- Belly panel ahead of a robot's right drive wheel. It also retains the wheel arm's pivot pin, limits the arm's drop and carries its switch.
- Datum: floor under the robot's centre; x right, y forward, z up, mm.
- Chassis opening (x, y): 74,23.4; 99.3,23.4; 99.3,36.5; 141,36.5; 137.2,51.5; 128.5,71.8; 122,71.8; 118,68.5; 74,68.5; the two corners at x 74 have a radius of 8. Seats at z 17, bored for 2.2 mm thread-forming screws: 92,64; 125,67.5; 136,41; 80.4,30.4.
- The outside continues the belly: z 10 within radius 135, rising beyond, with a brush seat in front.
- Pin: 3 across, along x at y 56, z 21; reachable from below and behind at x 104.3 and 129.3. Pushed rearward with 25 N.
- Dropped arm: its heel, radius 2.7, stands at x 126.3, y 42.3, z 24.8 and presses down with 19 N.
- Switch: underside z 20.5, holes of 2.1 at x 106.75 and 113.25, y 43.3.
- Tyre: x 101.5 to 119.5, front at y 35.5; keep its dirt out. The arm's mudguard covers it from z 30 up; as the arm drops, the guard swings down, and below z 26.7 it stays behind y 37.3.
- 50,000 yearly.

One ABS moulding can do all four jobs, because everything stands up from the same floor and draws in one direction. The floor is a 3 mm skin that follows the belly, with a 0.5 mm seam to the chassis.

Two pillars rise under the pin and 1.3 mm past its axis behind it. Even if one takes the whole 25 N, its foot of 2.6 x 7.1 mm, 8 mm below the pin, sees 25 × 8 / 21.8 = 9 MPa. A 1 mm radius eases the corner under the pin.

The drop stop is a post, about 5.7 x 2.5 mm at its top, that ends at z 22.1, right under the heel; 19 N on it is about 1 MPa. The switch sits on a ledge, with a moulded peg in one hole and a screw in the other. A 1.4 mm wall ahead of the tyre keeps dirt out up to z 26.7, and the arm's mudguard does so from z 30. The 3 mm between them stay open, because the guard swings down close behind the wall; some dust can pass there. As drawn, the cover therefore misses the need to keep the tyre's dirt out. A strip of 0.1 mm polyester film must be glued to the wall's front face, at y 38.9, and stand up to z 31. The guard comes no further forward than y 38.7 there, and at full drop the arm's motor only bends the film back. Four screws from below, with sunk heads, pull the bosses against the chassis seats.

The part in build123d (millimetres):

```python
"""Right module cover."""

from functools import cache
from math import atan2, cos, degrees, dist, radians, sin, tan
from build123d import *

SIDES = (1, -1)
DRAFT = 1
TALL = 0.6
WALL, FLANGE = 3, 2.5
CORNER = 1  # radius between thin walls, inside
PILOT = {2: 1.6, 2.2: 1.8, 2.6: 2.1, 3.5: 2.8}
CLEAR = {2.2: 2.5, 2.6: 2.9, 3.5: 4}
SHELL_R = 161
SKIRT_R = 156
NOSE_R = 150
BELLY, HEIGHT = 10, 75
SPLIT = 24
FLAT_R, RIM_Z = 135, 19  # the belly is flat to here, and rises to the rim
RISE = (RIM_Z - BELLY) / (SHELL_R - FLAT_R)
RAMP_AT, RAMP_SLOPE = (0, -28), 0.2
REAR_START = ((155.5, -12), (170, -21.5))
CLIFF_R = 151.7
CLIFFS = ((90, 16.5), (15, 13.5), (165, 13.5))
TYRE_D = 71
TYRE_W = 18
TRACK = 221
AXLE_Z, ARM_X = TYRE_D / 2, 120.3
ARM_SLOPE = 11
ARM_DROP = 25
PIVOT = (56, -14.5)
PIVOT_D = 3
MODULE = ((74, 23.4, 8), (99.3, 23.4), (99.3, 36.5), (141, 36.5), (137.2, 51.5), (128.5, 71.8), (122, 71.8), (118, 68.5), (74, 68.5, 8))
MODULE_SCREWS, MODULE_SEAT = ((92, 64), (125, 67.5), (136, 41), (80.4, 30.4)), 17
MODULE_GAP = 0.5  # the seam round a module cover, which takes the stub of its gate
PIVOT_Y = PIVOT[0]
PIVOT_Z = AXLE_Z + PIVOT[1]
PIVOT_SEATS = (104.3, 129.3)
PIVOT_BACK = 5.7  # the cover's pillars reach this far behind the pin, which a sill drives against them
DROP_SWITCH = (110, 48.3, 20.5)
BRUSH_AT = (102, 93)
POD_Z, POD_R, POD_SHIFT = 6.8, 26, 10
PLINTH = (52.8, 110.5, 135.3)
PLINTH_Z = 10.8


def polar(r, angle, about=(0, 0)):
    return about[0] + r * cos(radians(angle)), about[1] + r * sin(radians(angle))


def outline(*corners):
    """A closed outline through (x, y) corners; (x, y, r) is a rounded corner."""
    face = Face(Wire.make_polygon([c[:2] for c in corners]))
    for x, y, r in (c for c in corners if len(c) > 2 and c[2]):
        face = face.fillet_2d(r, [face.vertices().sort_by_distance((x, y, 0))[0]])
    return face if face.normal_at().Z > 0 else -face


def rect(x0, x1, y0, y1, r=0):
    return outline((x0, y0, r), (x1, y0, r), (x1, y1, r), (x0, y1, r))


def centred(w, h, at=(0, 0), r=0, turn=0):
    return Location((*at, 0), turn) * rect(-w / 2, w / 2, -h / 2, h / 2, r)


def heading(a, b):
    return degrees(atan2(b[1] - a[1], b[0] - a[0]))


def prism(face, z0, z1, draft=0, on=Plane.XY):
    """The sketch lies at z0 and is drawn to z1; a positive draft narrows it on the way."""
    solid = Solid.extrude(Pos(0, 0, z0) * face, (0, 0, z1 - z0))
    if draft:
        walls = [f for f in solid.faces() if abs(f.normal_at().Z) < 0.5]
        solid = solid.draft(walls, Plane((0, 0, z0), z_dir=(0, 0, z1 - z0)), draft)
    return on.location * solid


def peg(d, z0, z1, at=(0, 0), draft=0, on=Plane.XY):
    """A cylinder of diameter d at z0, or with draft a cone that narrows toward z1."""
    foot, h = Plane((*at, z0), z_dir=(0, 0, z1 - z0)), abs(z1 - z0)
    return on.location * (Solid.make_cone(d / 2, d / 2 - h * tan(radians(draft)), h, foot) if draft else Solid.make_cylinder(d / 2, h, foot))


def spun(*profile, at=(0, 0), arc=(-90, 270), on=Plane.XY):
    """An (r, z) profile revolved about the upright through at."""
    return on.location * Pos(*at) * Rot(0, 0, arc[0]) * Solid.revolve(Plane.XZ.location * outline(*profile), arc[1] - arc[0], Axis.Z)


def block(x0, x1, y0, y1, z0, z1):
    return prism(rect(x0, x1, y0, y1), z0, z1)


def level(shape, z):
    """The edges that lie at the height z."""
    return shape.edges().filter_by_position(Axis.Z, z - 0.001, z + 0.001).filter_by(lambda edge: edge.bounding_box().size.Z < 0.01)


def lean(height, draft=DRAFT):
    return abs(height) * tan(radians(draft))


def join(*solids):
    add(list(solids))


def remove(*solids):
    add(list(solids), mode=Mode.SUBTRACT)


def keep(solid):
    add(solid, mode=Mode.INTERSECT)


def pad(face, z0, z1, draft=0, on=Plane.XY):
    join(prism(face, z0, z1, draft, on))


def bosses(places, d, z0, z1, draft=DRAFT, on=Plane.XY):
    """Round bosses from z0, with diameter d at their free end z1."""
    join(*[peg(d, z1, z0, at, -draft, on) for at in places])


def holes(places, d, z0, z1, draft=0, on=Plane.XY):
    remove(*[peg(d, z0, z1, at, draft, on) for at in places])


def pilots(places, size, z0, z1, on=Plane.XY):
    """Cored holes for thread-forming screws, with a lead-in at the mouth z0."""
    r, way, taper = PILOT[size] / 2, 1 if z1 > z0 else -1, max(lean(z1 - z0, TALL), 0.15) * (abs(z1 - z0) > 7)
    remove(*[spun((0, z0), (r + 0.3, z0), (r + taper / 3, z0 + 0.3 * way), (r - taper * 2 / 3, z1), (0, z1), at=at, on=on) for at in places])


def fused(*solids):
    return solids[0].fuse(*solids[1:]).clean() if len(solids) > 1 else solids[0]


def along(slope, s, t=0):
    """The point s along a gear train of that slope, and t to its left."""
    return polar(t, slope + 90, polar(s, slope))


def grown(face, by):
    return Face(face.outer_wire().offset_2d(by, kind=Kind.INTERSECTION))


def sided(corners, side):
    return [(side * c[0], *c[1:]) for c in corners]


def symmetric(*corners):
    return outline(*corners, *sided(corners[::-1], -1))


def facing(angle, r=0, z=0):
    """A frame on the rim whose +y points outward."""
    return Plane((*polar(r, angle), z), x_dir=(*polar(1, angle - 90), 0), z_dir=(0, 0, 1))


ARM_EARS = [(along(ARM_SLOPE, s, t), along(ARM_SLOPE, s)) for s, t in ((11.6, 13.1), (11.6, -13.1), (43.4, -13.8))]
HEEL = polar(dist(PIVOT, ARM_EARS[2][0]), heading(PIVOT, ARM_EARS[2][0]) + ARM_DROP, PIVOT)  # the foremost ear at full drop
CLIFF_FRAMES = [facing(angle, CLIFF_R).rotated((0, 0, 180 * (angle > 90))) for angle, _ in CLIFFS]
SWITCH_PEGS = ((3.25, -5), (-3.25, -5))
DROP_HOLES = [(DROP_SWITCH[0] + u, DROP_SWITCH[1] + v) for u, v in SWITCH_PEGS]  # a peg and a screw


def rear_half(inset=0):
    (x0, y0), (x1, y1) = REAR_START
    return symmetric((x0 - inset * 0.3, y0 - inset), (x1, y1 - inset * 1.2), (x1, -x1))


def pod(side, inset):
    """The round seat of a side brush; it leans toward the rim."""
    rings = ((0, 12, POD_Z), (3.5, 17, POD_Z + 0.7), (7, 22, POD_Z + 1.9), (POD_SHIFT, POD_R, BELLY + 0.5), (POD_SHIFT, POD_R + 0.5, SPLIT - 1))
    hub = (side * BRUSH_AT[0], BRUSH_AT[1])
    return Solid.make_loft([Wire.make_circle(r - inset * min(1, 0.4 + 0.2 * k), Plane((*polar(shift, heading(hub, (0, 0)), hub), z + inset * 0.95)))
                            for k, (shift, r, z) in enumerate(rings)], ruled=True)


@cache
def hull(inset=0):
    """The underside: flat belly, rising rim, front ramp, brush seats and the plinth of the pads. With inset, the room inside it."""
    top = SPLIT + 1

    def dish(r):
        edge = r - inset
        return spun((0, BELLY + inset), (FLAT_R - inset * 0.2, BELLY + inset), (edge - 0.15, BELLY + inset + RISE * (edge - FLAT_R), inset / 2), (edge, top), (0, top))

    start, limit = FLAT_R - inset * 0.1, heading((0, 0), BRUSH_AT)
    ramp = spun((start - 10, BELLY + inset - 10 * RAMP_SLOPE), (start + 55, BELLY + inset + 55 * RAMP_SLOPE), (start + 55, 0), (start - 10, 0), at=RAMP_AT, arc=(20, 160))
    ramp &= prism(outline((0, 0), polar(300, limit), polar(300, 180 - limit)), -1, top)
    rear = dish(SHELL_R) & prism(rear_half(inset), top, 0, DRAFT)
    half, y0, y1 = PLINTH
    plinth = prism(rect(inset - half, half - inset, y0 + inset, y1 - inset, 3.5 - inset), PLINTH_Z + inset, SPLIT - 2, -8)
    return fused(dish(NOSE_R) - ramp, rear, plinth, *[pod(side, inset) for side in SIDES])


@cache
def chassis_envelope():
    towers = [prism(centred(28, 10.6, r=2), SPLIT, foot, DRAFT, frame) for frame, (_, foot) in zip(CLIFF_FRAMES, CLIFFS)]
    return fused(hull() & block(-200, 200, -200, 200, 0, SPLIT), peg(2 * SKIRT_R, SPLIT - FLANGE, HEIGHT), *towers)


side = 1

plan, screws = grown(outline(*sided(MODULE, side)), -MODULE_GAP), sided(MODULE_SCREWS, side)
r = PIVOT_D / 2 + 0.02
with BuildPart() as part:
    pad(plan, 5, MODULE_SEAT - 0.1)
    remove(hull(WALL))
    bosses(screws, 6.6, 5.5, MODULE_SEAT, TALL)
    for x in PIVOT_SEATS:  # pillars under and behind the pin
        pad(rect(side * x - 1.3, side * x + 1.3, PIVOT_Y - PIVOT_BACK - 0.1, PIVOT_Y + r - 0.2), PIVOT_Z - r, 5.5, -TALL)
        pad(rect(side * x - 1.2, side * x + 1.2, PIVOT_Y - PIVOT_BACK, PIVOT_Y - r), PIVOT_Z + 1.3, PIVOT_Z - r - 0.5, -TALL)
    fillet(level(part, PIVOT_Z - r).filter_by(Axis.X).filter_by_position(Axis.Y, PIVOT_Y - PIVOT_D, PIVOT_Y), CORNER)
    pad(centred(TYRE_W + 0.6, 1.4, (side * TRACK / 2, 38.2)), 26.7, 5.5, -TALL)  # front wall of the wheel's well
    pad(centred(6, 2.8, (side * (ARM_X + 6), HEEL[0])), 5.5, AXLE_Z + HEEL[1] - 2.7, TALL)  # stop
    x, y_switch, z_switch = DROP_SWITCH
    switch_peg, switch_screw = sided(DROP_HOLES, side)
    pad(centred(12, 4.8, (side * x, switch_peg[1])), 5.5, z_switch, TALL)
    join(peg(2, z_switch - 1, z_switch + 5, switch_peg))
    keep(chassis_envelope())
    pilots([switch_screw], 2, z_switch, z_switch - 5)
    holes(screws, 4.7, 5, MODULE_SEAT - 1.6, TALL)
    holes(screws, CLEAR[2.2], 5, MODULE_SEAT + 1)

result = part.part
```
